Back half of a robot's touch-screen housing. Datum: centre of the housing's front face, y up, depths rearward, mm.
- Front bezel: 352 × 590, corners 22, meets the tray at depth 16. Its 2.9 mm screw bosses: (±165,±90), (±165,±270), (±48,±284).
- Display: 314 × 554, back at depth 20.5; its edge must be pressed forward on a foam seal.
- Computer: 84 × 140 at (0,80), reaching depth 48.5; network and supply plugs leave rearward.
- Mount: four 9 mm metal sleeves on a 100 square round (0,80); they carry the display.
- Speakers at (±70,-232), screws 84 apart; 40 mm fan at (0,-110), screws on a 32 square; all need air openings.
- Arm bar behind: 3.9 mm screws at (±118,-182±9); up to 150 N.
- People lean 150 N on the top edge.
- Tool opens straight; 300 a year.

So many bosses and openings in one thin shell call for moulding. ABS in an aluminium tool suits 300 a year, and every feature here runs along the tool's opening.

The computer sets the depth: 1 mm of air behind it and a 2.5 mm wall make 52 mm. The sides slope in to the back, so the tray looks thin and leaves the mould easily.

Twelve wells take the bezel's screws from behind. At each one a rib rises from the sloping wall and ends against the display's back edge. Closing the screws therefore presses the display on its seal close to where the bezel is held. The ribs narrow to about 1.2 mm at the tip, for draft.

An opening of 34 × 64 mm passes the plugs. Slots 2.5 mm wide serve speakers and fan, with two more groups high up where warm air collects. Inside corners are rounded, 0.5 mm at the foot of the wells and 0.8 to 1.5 mm elsewhere.

The part in CadQuery (millimetres):

```python
"""Screen tray."""

import math
import cadquery as cq

WALL = 3
CORNER, ROOT = WALL / 2, 0.8  # radii in the mouldings' inside corners, and at the roots of their bosses
SCREEN_W, SCREEN_L, SCREEN_R, BEZEL_DEPTH, SCREEN_DEPTH, SCREEN_WALL = 352, 590, 22, 16, 52, 2.5
VESA_UP, VESA = 80, 100  # VESA MIS-D 100, M4
DISPLAY_BACK = -20.5
WRIST_UP = -182
MOUNT_SLEEVE_D = 9


def corners(dx, dy, at=(0, 0)):
    return [(at[0] + i * dx / 2, at[1] + j * dy / 2) for i in (1, -1) for j in (1, -1)]


BEZEL_SIDE_SCREWS = [(side * 165, up) for side in (1, -1) for up in (-270, -90, 90, 270)]
BEZEL_END_SCREWS = corners(96, 568)  # they hold the bezel's top and bottom rails
BEZEL_SCREWS = BEZEL_SIDE_SCREWS + BEZEL_END_SCREWS
DISPLAY_RIB_L, DISPLAY_RIB_T = 14, 1.7  # a rib at each bezel screw backs the display against its gasket
VESA_SCREWS, BAR_SCREWS = corners(VESA, VESA, (0, VESA_UP)), corners(236, 18, (0, WRIST_UP))
SPEAKERS, SPEAKER_PITCH, SCREEN_FAN, FAN_PITCH = ((70, -232), (-70, -232)), 84, (0, -110), 32
Z = cq.Vector(0, 0, 1)


def peg(at, way, d, length, draft=0):
    """A round pin from a point along a way, which widens by its draft."""
    if draft:
        end = d / 2 + length * math.tan(math.radians(draft))
        return cq.Solid.makeCone(d / 2, end, length, cq.Vector(*at), way)
    return cq.Solid.makeCylinder(d / 2, length, cq.Vector(*at), way)


def well(at, way, d, length, draft, radius=CORNER):
    """A peg with a rounded foot: the room in a moulded well."""
    plain = cq.Workplane(obj=peg(at, way, d, length, draft))
    return plain.edges(cq.selectors.NearestToPointSelector(at)).fillet(radius).val()


def housing_loft(*levels):
    """A body through levels (z, inset of the sides, inset of the ends, corner radius)."""
    sections = [
        cq.Sketch()
        .rect(SCREEN_W - 2 * side, SCREEN_L - 2 * end)
        .vertices()
        .fillet(radius)
        .moved(cq.Location(cq.Vector(0, 0, z)))
        for z, side, end, radius in levels
    ]
    return cq.Workplane("XY").placeSketch(*sections).loft(ruled=True)


w, back = SCREEN_WALL, SCREEN_WALL - SCREEN_DEPTH
bosses = [(x + side * SPEAKER_PITCH / 2, y) for x, y in SPEAKERS for side in (1, -1)] + corners(FAN_PITCH, FAN_PITCH, SCREEN_FAN)

# outside, with its openings and screw holes
speaker_slots = [(x + 6 * (i - 4.5), y) for x, y in (*SPEAKERS, (70, 225), (-70, 225)) for i in range(10)]
fan_slots = [(SCREEN_FAN[0], SCREEN_FAN[1] + 6 * (i - 2.5)) for i in range(6)]
cable_opening = (
    cq.Workplane("XY", origin=(0, VESA_UP, -SCREEN_DEPTH - 1))
    .box(34, 64, w + 2, centered=(True, True, False))
    .edges("|Z")
    .fillet(6)
)
openings = (
    cq.Workplane("XY", origin=(0, 0, -SCREEN_DEPTH - 1))
    .pushPoints(VESA_SCREWS)
    .circle(MOUNT_SLEEVE_D / 2)
    .pushPoints(speaker_slots)
    .slot2D(22, 2.5, 90)
    .pushPoints(fan_slots)
    .slot2D(22, 2.5)
    .extrude(w + 2)
)
outside = (
    housing_loft((-BEZEL_DEPTH + 1, 0, 0, SCREEN_R), (-22, 0.6, 0.6, SCREEN_R), (-SCREEN_DEPTH, 44, 30, SCREEN_R))
    .cut(cable_opening)
    .cut(openings)
)
screw_holes = [
    *[well((x, y, -BEZEL_DEPTH - w), -Z, 7, 30, 1, 0.5) for x, y in BEZEL_SCREWS],
    *[peg((x, y, -BEZEL_DEPTH + 2), -Z, 3.3, 6) for x, y in BEZEL_SCREWS],
    *[peg((x, y, -SCREEN_DEPTH - 1), Z, 3.2, 14, -0.5) for x, y in BAR_SCREWS],
]
outside = cq.Workplane(obj=outside.val().cut(*screw_holes).clean())

ribs = (
    cq.Workplane("XY", origin=(0, 0, back))
    .pushPoints([(x - math.copysign(DISPLAY_RIB_L / 2, x), y) for x, y in BEZEL_SIDE_SCREWS])
    .rect(DISPLAY_RIB_L, DISPLAY_RIB_T)
    .pushPoints([(x, y - math.copysign(DISPLAY_RIB_L / 2, y)) for x, y in BEZEL_END_SCREWS])
    .rect(DISPLAY_RIB_T, DISPLAY_RIB_L)
    .extrude(DISPLAY_BACK - back, taper=0.5)
)

# room of the core
room = (
    housing_loft(
        (-BEZEL_DEPTH + 1, w, w, SCREEN_R - w),
        (-20.8, w + 0.5, w + 0.5, SCREEN_R - w),
        (back, 44.8, 31, SCREEN_R - 1),
    )
    .edges()
    .filter(lambda e: e.startPoint().z < -BEZEL_DEPTH and abs(e.startPoint().z - e.endPoint().z) < 0.01)
    .fillet(CORNER)
    .union(
        cq.Workplane("XY", origin=(0, 0, -BEZEL_DEPTH)).box(1400, 1400, 100 + BEZEL_DEPTH, centered=(True, True, False))
    )
)
posts = [
    *[peg((x, y, -BEZEL_DEPTH), -Z, 10.6, 30, 1) for x, y in BEZEL_SCREWS],
    *[peg((x, y, back + 8), -Z, 6, 9, 0.5) for x, y in bosses],
    *[peg((x, y, back + 9), -Z, 8, 10, 0.5) for x, y in BAR_SCREWS],
    *ribs.solids().vals(),
]

# the roots are the edges where posts and ribs meet the room or each other
own_edges = cq.Compound.makeCompound([e for shape in (room.val(), *posts) for e in shape.Edges()])


def is_root(edge):
    return cq.Vertex.makeVertex(*edge.positionAt(0.5).toTuple()).distance(own_edges) > 0.01


room = cq.Workplane(obj=room.val().cut(*posts).clean()).edges().filter(is_root).fillet(ROOT)
pilots = [peg((x, y, back), Z, 2.25, 8, 0.5) for x, y in bosses]
room = cq.Workplane(obj=room.val().fuse(*pilots).clean())

result = outside.cut(room)
```
